A suction gripper for sheet panels has two long beams that carry its cups. Design one that serves as either.

Measured from its middle, six cross pieces, each 40 mm wide, lie against its back at ±89, ±550 and ±780 mm. Only the inner two lead to the robot's flange. Four cups hang on its front: at ±455 and ±740 mm on one beam, at ±310 and ±772 on the other. The hirer must be able to shift them anywhere along it with one hand tool.

At full speed each cup pulls with 80 N, square to the panel. The beam's end should give no more than 2 mm. Panels offer 1,800 mm of length. The gripper's weight comes off the robot's payload. Oily hands and coolant reach it. 2,000 a year.

Cups that move anywhere call for a slot along the whole length, and a slotted extrusion has it at no extra cost. The section is 40 × 40 mm, as wide as the cross pieces, with an 8 mm slot in each face, so cups, cross pieces and hoses can all be fixed to it. At 1,600 mm it ends flush with the outermost cross pieces.

Beyond the inner cross pieces, 109 mm from the middle, the beam is a cantilever. Cups at 455 and 740 mm bend it with 80 × (0.346 + 0.631) = 78 N m. The section has about 115,000 mm⁴, so the stress is 14 MPa and the beam's end gives about 1.3 mm, if the cross pieces hold it stiffly.

Hollow corners and a central bore keep it near 2.1 kg a metre. 6063-T6 extrudes such thin lips well. The bar is sawn to length and anodised, so that it doesn't blacken hands or panels.

CAD program (CadQuery, mm):

```python
"""Rail."""

import cadquery as cq

PROFILE = 40
PROFILE_SLOT = ((4.1, 20), (4.1, 15.5), (10, 15.5), (10, 12.4), (5.4, 7.8))
RAIL_LENGTH = 1600

PROFILE_CORE, PROFILE_VOID = 6.8, (12.4, 17.8, 1.5)

length = RAIL_LENGTH

profile = cq.Workplane("XY").box(PROFILE, PROFILE, length).edges("|Z").fillet(2.5)

# T-slots in the four sides
slot = (
    cq.Workplane("XY", origin=(0, 0, -length / 2))
    .polyline(list(PROFILE_SLOT) + [(-u, v) for u, v in PROFILE_SLOT[::-1]])
    .close()
    .extrude(length)
)
for angle in (0, 90, 180, 270):
    profile = profile.cut(slot.rotate((0, 0, 0), (0, 0, 1), angle))

# Slot edges lie within 10 of a centre line, the rail's outer corners do not
profile = (
    profile.edges("|Z")
    .filter(lambda e: min(abs(e.Center().x), abs(e.Center().y)) < 12)
    .fillet(0.4)
)

# Core bore and corner voids
core = (
    cq.Workplane("XY", origin=(0, 0, -length / 2))
    .circle(PROFILE_CORE / 2)
    .extrude(length)
)
v0, v1, void_radius = PROFILE_VOID
voids = (
    cq.Workplane("XY", origin=(0, 0, -length / 2))
    .rarray(v0 + v1, v0 + v1, 2, 2)
    .rect(v1 - v0, v1 - v0)
    .extrude(length)
    .edges("|Z")
    .fillet(void_radius)
)

result = profile.cut(core).cut(voids)
```
